The body of a prosthetic thumb's drive, needed 200 times a year, tilts on two 4 mm trunnions and carries motor and lead screw. The datum is where the tilt axis X crosses the lead screw Z, with Y to the nail. Trunnion bushes of 5.5 x 2 mm face a fork 19.4 mm wide. A 6.95 mm slider runs up the screw, and the 7.5 mm head of its nut must stop at Z = 14.1. A 12 mm thrust bearing seats at Z = -5.4. The 13 mm motor stands at Y = 10.95 on a face at Z = -4.5, with a 6 mm pilot and M1.6 screws at X = ±4.8. A gear cap bolts on at Z = -9.5, with M2 screws at X ±7.6, Y 8.6 and 1.5 mm dowels at ±4.4, 13.5. The thumb's shells are screwed on across X with 1.6 mm screws at Y -6.7, Z 16.8 and 21. The screw pulls with 430 N, and each trunnion takes about 190 N.

Slider guide, bearing seat and motor pilot must be parallel, or screw and gears bind. I mill the housing from 7075-T6 and bore these three in one set-up.

The foot is 5 mm thick and carries the motor. A block across it, 19.2 mm wide, seats the trunnion bushes with 0.1 mm to the fork on each side.

Above it a column 9.4 mm wide guides the slider in a 7 mm bore up to Z = 31.5. Below Z = 14.1 the bore widens to 7.6 mm for the nut's head, and the step between them is the stop.

The motor fixes the column's back: it may reach only Y = 4.3, which keeps 0.15 mm to the motor and leaves 0.5 mm of wall behind the nut's way. That is the thinnest place. It carries none of the grip's thrust, since the bearing seats in the block below.

A rib 5 mm wide on the front takes the two cross screws of the shells.

CAD program (FreeCAD, mm):

```python
"""Thumb housing. The solid's origin is not the brief's datum: tilt axis and lead screw cross at Y = -12, Z = -47.5 here."""

import FreeCAD as App
import Part
from FreeCAD import Vector
import math

NX = Vector(-1, 0, 0)
PZ = Vector(0, 0, 1)
NZ = Vector(0, 0, -1)


def polar(r, angle, centre=(0, 0)):
    return centre[0] + r * math.cos(math.radians(angle)), centre[1] + r * math.sin(math.radians(angle))


REAM_STOCK = 0.2
CAP_PIN_TIGHT = 1.48
BUSH_D = 5.5
TRUNNION_L = 2
LEAD_IN = 0.3
MODULE = 0.3
PINION_TEETH = 13
WHEEL_TEETH = 60
WHEEL_W = 2.5
SCREW_Y = -12
MOTOR_Y = SCREW_Y + MODULE * (PINION_TEETH + WHEEL_TEETH) / 2
MOTOR_PILOT = 6
MOTOR_HOLE_X = 4.8
FOOT_Z, FOOT_TOP, FOOT_HALF, FOOT_FRONT = -57, -52, 7, -19
COLUMN_HALF = 4.7
COLUMN_BACK = -7.7
THRUST_D = 12
THRUST_W = 4.5
COLLAR_Z = -59.9
WHEEL_TOP = COLLAR_Z + WHEEL_W
CAP_BACK = 3.4
CAP_EAR_R = 2
THUMB_CAP_PINS, THUMB_CAP_SCREWS = [(4.4, 1.5), (-4.4, 1.5)], [(7.6, -3.4), (-7.6, -3.4)]
GUIDE_D = 7
SLIDER_END = -29.9
NUT_WAY = 7.6
THUMB_DRIVE_Z = 47.5
THUMB_SLIDER_Z = 44
THUMB_COLUMN = 31.5
TRUNNION_HALF = 9.6
SHELL_SCREWS = [(-6.7, 16.8), (-6.7, 21)]
RIB_HALF = 2.5
RIB_FRONT = -8.6
RIB_TOP = 23


def motor_holes():
    return [(s * MOTOR_HOLE_X, MOTOR_Y) for s in (1, -1)]


def drive_bores(top, open_z, pins, screws):
    """The nut's head runs in the guide's wider lower part, whose end stops the digit when it is open."""
    return [
        (Vector(0, SCREW_Y, top), NZ, GUIDE_D - REAM_STOCK, 3, "drill"),
        (Vector(0, SCREW_Y, top), NZ, GUIDE_D + 2 * LEAD_IN, GUIDE_D / 2 + LEAD_IN, "sink"),
        (Vector(0, SCREW_Y, FOOT_Z), PZ, GUIDE_D, top - FOOT_Z, "ream"),
        (Vector(0, SCREW_Y, FOOT_Z), PZ, NUT_WAY, open_z + SLIDER_END - FOOT_Z, "flat"),
        (Vector(0, SCREW_Y, FOOT_Z), PZ, THRUST_D + 0.1, WHEEL_TOP + THRUST_W - FOOT_Z, "seat"),
        *((Vector(x, y, FOOT_Z), PZ, CAP_PIN_TIGHT, 5.2, "ream") for x, y in pins),
        (Vector(0, MOTOR_Y, FOOT_Z), PZ, MOTOR_PILOT, 6, "ream"),
        *((Vector(x, y, FOOT_Z), PZ, 1.7, 6, "drill") for x, y in motor_holes()),
        *((Vector(x, y, FOOT_Z), PZ, 2, 5.9, "tap") for x, y in screws),
    ]


THUMB_HOUSING_BORES = [
    *drive_bores(THUMB_COLUMN - THUMB_DRIVE_Z, THUMB_SLIDER_Z - THUMB_DRIVE_Z, THUMB_CAP_PINS, THUMB_CAP_SCREWS),
    *((Vector(s * TRUNNION_HALF, SCREW_Y, -THUMB_DRIVE_Z), Vector(-s, 0, 0), d, depth, kind)
      for s in (1, -1) for d, depth, kind in [(BUSH_D, TRUNNION_L, "seat"), (4.3, 3.4, "flat")]),
    *((Vector(RIB_HALF, y + SCREW_Y, z - THUMB_DRIVE_Z), NX, 1.7, 2 * RIB_HALF + 0.5, "drill") for y, z in SHELL_SCREWS),
]


def wrap(*circles):
    """The outline of a band laid anticlockwise round circles (u, v, r); 0 is a corner."""
    lines, edges = [], []
    for (u, v, r), (p, q, s) in zip(circles, circles[1:] + circles[:1]):
        heading = math.degrees(math.atan2(q - v, p - u) + math.asin((r - s) / math.hypot(p - u, q - v)))
        lines.append((polar(r, heading - 90, (u, v)), polar(s, heading - 90, (p, q)), heading))
    for (a, b, heading), (c, _, on), (p, q, s) in zip(lines, lines[1:] + lines[:1], circles[1:] + circles[:1]):
        edges.append(Part.LineSegment(Vector(*a, 0), Vector(*b, 0)).toShape())
        if math.dist(b, c) > 1e-6:
            middle = polar(s, heading - 90 + (on - heading) % 360 / 2, (p, q))
            edges.append(Part.Arc(Vector(*b, 0), Vector(*middle, 0), Vector(*c, 0)).toShape())
    return Part.Face(Part.Wire(edges))


def holes(piece, bores):
    """Cuts the holes from the piece."""
    for at, along, d, depth, kind in bores:
        if kind == "sink":
            tool = Part.makeCone(d / 2, 0, depth, at, along)
        else:
            tool = Part.makeCylinder(d / 2, depth, at, along)
        piece = piece.cut(tool)
    return piece.removeSplitter()


THUMB_HEEL = [(*THUMB_CAP_SCREWS[0], CAP_EAR_R), *((s * (FOOT_HALF - 2.5), CAP_BACK - 2.5, 2.5) for s in (1, -1)), (*THUMB_CAP_SCREWS[1], CAP_EAR_R)]

front, block_top, top = SCREW_Y - COLUMN_HALF, 4.5 - THUMB_DRIVE_Z, THUMB_COLUMN - THUMB_DRIVE_Z

foot = wrap((-TRUNNION_HALF, SCREW_Y, 0), (TRUNNION_HALF, SCREW_Y, 0), *THUMB_HEEL)
foot.translate(Vector(0, 0, FOOT_Z))
foot = foot.extrude(Vector(0, 0, FOOT_TOP - FOOT_Z))

# trunnion block
block = Part.makeBox(2 * TRUNNION_HALF, COLUMN_BACK - FOOT_FRONT, block_top - FOOT_Z, Vector(-TRUNNION_HALF, FOOT_FRONT, FOOT_Z))

corners = [(FOOT_FRONT, block_top), (COLUMN_BACK, block_top), (COLUMN_BACK, top), (front, top), (front, block_top + 2.5)]
profile = Part.makePolygon([Vector(-COLUMN_HALF, y, z) for y, z in corners + corners[:1]])
column = Part.Face(profile).extrude(Vector(2 * COLUMN_HALF, 0, 0))
bend = Vector(0, front, block_top + 2.5)
column = column.makeFillet(4, [e for e in column.Edges if e.CenterOfMass.distanceToPoint(bend) < 1e-3])

# rib for the shells
rib = wrap((front + 0.5, 8 - THUMB_DRIVE_Z, 0), (front + 0.5, RIB_TOP + 4 - THUMB_DRIVE_Z, 0),
           *((y + SCREW_Y, z - THUMB_DRIVE_Z, y - RIB_FRONT) for y, z in SHELL_SCREWS[::-1]))
rib.Placement = App.Placement(Vector(-RIB_HALF, 0, 0), App.Rotation(Vector(1, 1, 1), 120))  # XY to YZ
rib = rib.extrude(Vector(2 * RIB_HALF, 0, 0))

housing = foot.multiFuse([block, column, rib]).removeSplitter()
result = holes(housing, THUMB_HOUSING_BORES)
Part.show(result)
```
